A bench instrument needs a skin for its left side, running round the rear corner. The operator reaches a syringe through it. Datum: the bench under the cabinet's middle, x right, y back, z up.
- Outer faces at x = -288 and y = 203, to follow a cabinet outline with a corner of 50 mm radius that lies 2 mm further out. Base and deck stand 1 mm inside that outline where they meet the panel.
- Base ends at z = 27; deck starts at z = 327.
- Front panel ends at y = -46.5; rear panel's edge is at x = -221.5.
- A separate door covers the syringe: y 37 to 136, z 42 to 270, corners 6 mm. Its hinge line is at y = 139, with a 3 mm knuckle and a leaf that passes inward.
- Wiped with 70% ethanol; flame-retardant.
- 400 a year, with no hard tool for a part this long.

With one bend and one thickness, this needs no mould. A flat blank of 3 mm flame-retardant PC-ABS, about 292 x 299 mm, is cut with its opening and bent hot over a round form.

The outer bend radius is 48 mm: the outline's 50 less 2 mm, so the 1 mm step to base and deck stays even round the corner. The panel is 299 mm high and leaves 0.5 mm to base and deck. It leaves 1 mm at the front seam and 0.5 mm at the rear panel, which takes up the spread of a hot bend.

The opening is 107 x 232 mm. It clears the door by 2 mm at the front, top and bottom, and its 8 mm corners keep that gap even. At the rear it runs to y = 142, which is 1.5 mm past the hinge's knuckle, so the leaf can pass inward. The whole opening lies on the flat side, clear of the bend, and so keeps its shape when the sheet is heated.

The model, in FreeCAD:

```python
"""Left panel."""

import math

import FreeCAD as App
import Part
from FreeCAD import Vector

SIDE, FACE, CORNER_R = 290, 205, 50  # half width, half depth
WALL = 3
GAP = 0.5
BASE_TOP = 27
BAND_Z = 327
PANEL_IN = 2
PANEL_X, PANEL_Y, PANEL_Z = SIDE - PANEL_IN, FACE - PANEL_IN, (BASE_TOP + GAP, BAND_Z - GAP)
SEAM_Y = -46
REAR_END = 222
DOOR_Z = (40, 272)
DOOR_R = 8
HATCH_Y = (35, 142)

# The section of the bent sheet
z0, z1 = PANEL_Z
y_end = SEAM_Y + GAP
r_out = CORNER_R - PANEL_IN
r_in = r_out - WALL
cx, cy = -PANEL_X + r_out, PANEL_Y - r_out


def bend_point(r, angle):
    """A point on the bend, at radius r and an angle in degrees."""
    a = math.radians(angle)
    return Vector(cx + r * math.cos(a), cy + r * math.sin(a), z0)


outer_rear, outer_mid, outer_side = [bend_point(r_out, a) for a in (90, 135, 180)]
inner_rear, inner_mid, inner_side = [bend_point(r_in, a) for a in (90, 135, 180)]
rear_outer = Vector(-REAR_END, PANEL_Y, z0)
rear_inner = Vector(-REAR_END, PANEL_Y - WALL, z0)
seam_outer = Vector(-PANEL_X, y_end, z0)
seam_inner = Vector(-PANEL_X + WALL, y_end, z0)

section = Part.Wire([
    Part.LineSegment(rear_outer, outer_rear).toShape(),
    Part.Arc(outer_rear, outer_mid, outer_side).toShape(),
    Part.LineSegment(outer_side, seam_outer).toShape(),
    Part.LineSegment(seam_outer, seam_inner).toShape(),
    Part.LineSegment(seam_inner, inner_side).toShape(),
    Part.Arc(inner_side, inner_mid, inner_rear).toShape(),
    Part.LineSegment(inner_rear, rear_inner).toShape(),
    Part.LineSegment(rear_inner, rear_outer).toShape(),
])
panel = Part.Face(section).extrude(Vector(0, 0, z1 - z0))

# The hatch, with its corners rounded along x
hatch = Part.makeBox(SIDE, HATCH_Y[1] - HATCH_Y[0], DOOR_Z[1] - DOOR_Z[0], Vector(-SIDE, HATCH_Y[0], DOOR_Z[0]))
hatch = hatch.makeFillet(DOOR_R, [e for e in hatch.Edges if abs(e.BoundBox.XLength - SIDE) < 0.01])

result = panel.cut(hatch)
Part.show(result)
```
